Our underwater lamp is a clear can on an aluminium base that the water cools. An LED module must stand upright inside and shine out sideways. Design what holds it and leads its 8 W down to the base, with no more than 5 K between the module's middle and the base.

Origin: the can's axis at the base's top face. The can is 60 mm across inside and 44 mm high. The base has two M3 threads, 6 mm deep, at x = ±15, y = -12. The light leaves towards -y. The module's back is flat, 40 mm wide and 20 mm high, with two M3 clearance holes 14 mm apart, 5 mm above its lower edge. Its plate is 2 mm thick; with its lenses, which reach 14 mm to either side of the middle, it is 7 mm deep.

Four a year; dry inside.

A solid block is the shortest path for the heat, and it is also the simplest part: sawn 6061-T6 bar, drilled and tapped.

It measures 40 mm wide, 12 mm thick and 30 mm high. The module's middle sits 19 mm above the base, so the drop along the block is 8 x 0.019 / (167 x 0.040 x 0.012) = 1.9 K. That leaves 3 K for the joints. Dry, the sawn foot alone could use up more: 0.01 mm of air under it costs 8 x 0.00001 / (0.026 x 0.040 x 0.012) = 6.4 K. So both joints get thermal paste. A layer of 0.1 mm at 1 W/(m K) takes 1.7 K under the foot and 1.0 K behind the module, which makes 4.6 K in all.

Two 3.4 mm holes run from top to bottom at ±15 mm, and long M3 screws pull the block flat onto the base. The module's M3 threads are at ±7 mm and 14 mm up, which puts its lower edge at 9 mm and its top at 29 mm, fully backed by metal. These threads are 7.5 mm deep, and the drilled tips stop 2 mm short of the back.

With the block centred on y = -12, its front is at -18 and the lenses end at -25. Their outer edges are then 28.7 mm from the can's axis and the corners of the module's plate 28.3 mm, inside the 30 mm radius.

CAD program (CadQuery, mm):

```python
"""Heat block. The origin is the middle of its foot, which stands at y = -12 from the can's axis."""

import cadquery as cq

HEAT_BLOCK = (40, 12, 30)
HEAT_SCREW = 15
LED_SCREW, LED_Z, LED_THREAD = 7, 14, 7.5
PITCH = {2: 0.4, 3: 0.5, 4: 0.7, 5: 0.8, 6: 1, 8: 1.25}
CLEAR = {2: 2.4, 3: 3.4, 4: 4.5, 5: 5.5}


def drill_depth(m, depth):
    return depth + 3 * PITCH[m]


def tapped_hole(m, depth):
    """A blind thread, with three pitches of core hole under it."""
    core = m - PITCH[m]
    drill = drill_depth(m, depth)
    # The hole runs along +y from its mouth at the origin.
    return (
        cq.Workplane("XY")
        .polyline([
            (0, -1),
            (m / 2, -1),
            (m / 2, depth),
            (core / 2, depth),
            (core / 2, drill),
            (0, drill + 0.3 * core),
        ])
        .close()
        .revolve(360, (0, 0, 0), (0, 1, 0))
    )


block = (
    cq.Workplane("XY")
    .box(*HEAT_BLOCK, centered=(True, True, False))
    .faces(">Z")
    .workplane(origin=(0, 0, HEAT_BLOCK[2]))
    .pushPoints([(s * HEAT_SCREW, 0) for s in (-1, 1)])
    .hole(CLEAR[3])
)
for s in (-1, 1):
    block = block.cut(
        tapped_hole(3, LED_THREAD).translate((s * LED_SCREW, -HEAT_BLOCK[1] / 2, LED_Z))
    )

result = block
```
